Design the shaft and teeth that carry torque from a worm reducer to the toothed sector of a glass lifter's tilt. Distances run along the shaft from the sector's inner face.

- Sector: 0 to 20 mm; module 4, 20 degrees, part of an 80-tooth wheel with a profile shift of -0.3. Centres are 192 mm.
- Support bush: bore 44 mm, from 26 to 40 mm.
- Reducer: hollow shaft from 107 to 247 mm, bore 35 mm, outside 50 mm, for a key 10 x 8 x 70 mm that sits 5 mm deep.
- The shaft goes in from the sector's side, with its key already fitted, and is secured at the reducer's far end.
- Torque: 220 N m rated, 340 N m peak, both ways.
- Grease, dust, slow running.
- 60 a year.

Centres of 192 mm at module 4 leave 192 / 2 - 80 = 16 teeth. They get a profile shift of +0.3, which matches the sector's and keeps so small a wheel from being undercut.

The teeth are hobbed on the shaft itself. A separate pinion would need its own key under a root only 56 mm across. The material is 42CrMo4, which can be hardened for the teeth and the running seat.

- **Face:** 24 mm, 2 over the sector on each side, so the mesh stays full with some end play.
- **Neck:** 43.8 mm, to run in the bush. Its size comes from the key, whose corners reach a radius of 21.1 mm and must pass the 44 mm bore. It lies below the tooth roots, so the hob runs out freely.
- **Keyed end:** 35 mm. Reckoned on the 30 mm left beside the key seat, its shear stress is about 64 N/mm² at peak. It stops 2 mm short of the hollow shaft's end, so that a washer on its M10 thread pulls the neck's shoulder tight.

The model, in CadQuery:

```python
"""Tilt pinion.

z runs from the teeth's free end toward the reducer; the sector's inner face lies at z = 2.
"""

import math
import cadquery as cq

THREAD = {"M10": (10, 1.5, 8.5)}
CHEEK_X = 95
CHEEK_T = 10
PINION_BUSH_BORE = 44
PINION_PLAY = 0.2  # enough for what is left of the offset between bush and reducer
SECTOR_M = 4
TILT_PINION_Z = 16
SECTOR_T = 20
SECTOR_SHIFT = 0.3
SECTOR_PLAY = 0.2
TILT_BOX_SIDE = 67
TILT_BOX_HOLLOW = 70
TILT_BOX_BORE = 35
TILT_BOX_KEY = (10, 8, 5, 70)  # key: DIN 6885 width, height, depth, length
TILT_BOX_SPACER = 12
PINION_OVER = 2
LEG_X = 170
LEG_W = 50
BOX_PLATE_T = 8
LEG_OUT = LEG_X + LEG_W / 2
TILT_BOX_X = -(LEG_OUT + BOX_PLATE_T + TILT_BOX_SPACER + TILT_BOX_SIDE)
CHEEK_OUT = CHEEK_X + CHEEK_T


def polar(radius, angle):
    return radius * math.cos(math.radians(angle)), radius * math.sin(math.radians(angle))


def spin(profile, z=0):
    """Revolves (radius, height) points about z."""
    return cq.Workplane("XZ", origin=(0, 0, z)).polyline(profile).close().revolve(360, (0, 0, 0), (0, 1, 0))


def toothed(module, teeth, shift=0, backlash=0):
    """Involute spur teeth, 20 degrees, with the root radius that the hob leaves; one of them is centred on +x."""
    pressure, pitch = math.radians(20), module * teeth / 2
    base, tip, root = pitch * math.cos(pressure), pitch + module * (1 + shift), pitch - module * (1.25 - shift)
    involute = lambda angle: math.tan(angle) - angle
    thick = module * (math.pi / 2 + 2 * shift * math.tan(pressure)) - backlash
    half = lambda r: math.degrees(thick / 2 / pitch + involute(pressure) - involute(math.acos(min(base / r, 1))))
    middle = 0.6 * base + 0.4 * tip
    at = lambda r, side, step: polar(r, 360 * step / teeth + side * half(r))

    # the root radius touches the radial foot of the flank at foot, and the root circle at the angle turn from it
    fillet = 0.35 * module
    foot = math.sqrt((root + fillet) ** 2 - fillet**2)
    turn = math.degrees(math.asin(fillet / (root + fillet)))

    wheel = cq.Workplane("XY").moveTo(*at(tip, -1, 0))
    for k in range(teeth):
        wheel = (
            wheel.threePointArc(at(tip, 0, k), at(tip, 1, k))
            .threePointArc(at(middle, 1, k), at(base, 1, k))
            .lineTo(*at(foot, 1, k))
            .tangentArcPoint(polar(root, 360 * k / teeth + half(root) + turn), relative=False)
            .threePointArc(at(root, 0, k + 0.5), polar(root, 360 * (k + 1) / teeth - half(root) - turn))
            .tangentArcPoint(at(foot, -1, k + 1), relative=False)
            .lineTo(*at(base, -1, k + 1))
            .threePointArc(at(middle, -1, k + 1), at(tip, -1, k + 1))
        )
    return wheel.close()


# Teeth from z = 0, a neck up to the reducer's hollow shaft, and the keyed end inside it.
face = SECTOR_T + 2 * PINION_OVER
neck_d = PINION_BUSH_BORE - PINION_PLAY
neck = -TILT_BOX_X - TILT_BOX_HOLLOW - CHEEK_OUT - SECTOR_T - PINION_OVER
shoulder = face + neck
end, r = shoulder + 2 * TILT_BOX_HOLLOW - 2, TILT_BOX_BORE / 2 - 0.01

# teeth, chamfered at their free end
rim = SECTOR_M * (TILT_PINION_Z + 2 + 2 * SECTOR_SHIFT) / 2 - 0.5
shaft = (
    toothed(SECTOR_M, TILT_PINION_Z, SECTOR_SHIFT, SECTOR_PLAY)
    .extrude(face)
    .intersect(spin([(0, 0), (rim, 0), (rim + face, face), (0, face)]))
)

# neck and keyed end
shaft = shaft.union(
    spin([(0, face), (neck_d / 2, face), (neck_d / 2, shoulder - 1), (neck_d / 2 - 1, shoulder),
          (r, shoulder), (r, end - 1), (r - 1, end), (0, end)])
)

# keyseat
width, _, depth, length = TILT_BOX_KEY
key_middle = shoulder + TILT_BOX_HOLLOW
keyseat = (
    cq.Workplane("YZ", origin=(TILT_BOX_BORE / 2 - depth, 0, key_middle))
    .slot2D(length, width, 90)
    .extrude(depth)
)
shaft = shaft.cut(keyseat)

# tapped hole in the end, with its drill point
major, pitch, core = THREAD["M10"]
tap_depth = 22
drill_depth = tap_depth + 3 * pitch
hole = spin([(0, 0), (major / 2, 0), (major / 2, -tap_depth), (core / 2, -tap_depth), (core / 2, -drill_depth),
             (0, -drill_depth - 0.6 * core / 2)], end)
shaft = shaft.cut(hole)

result = shaft
```
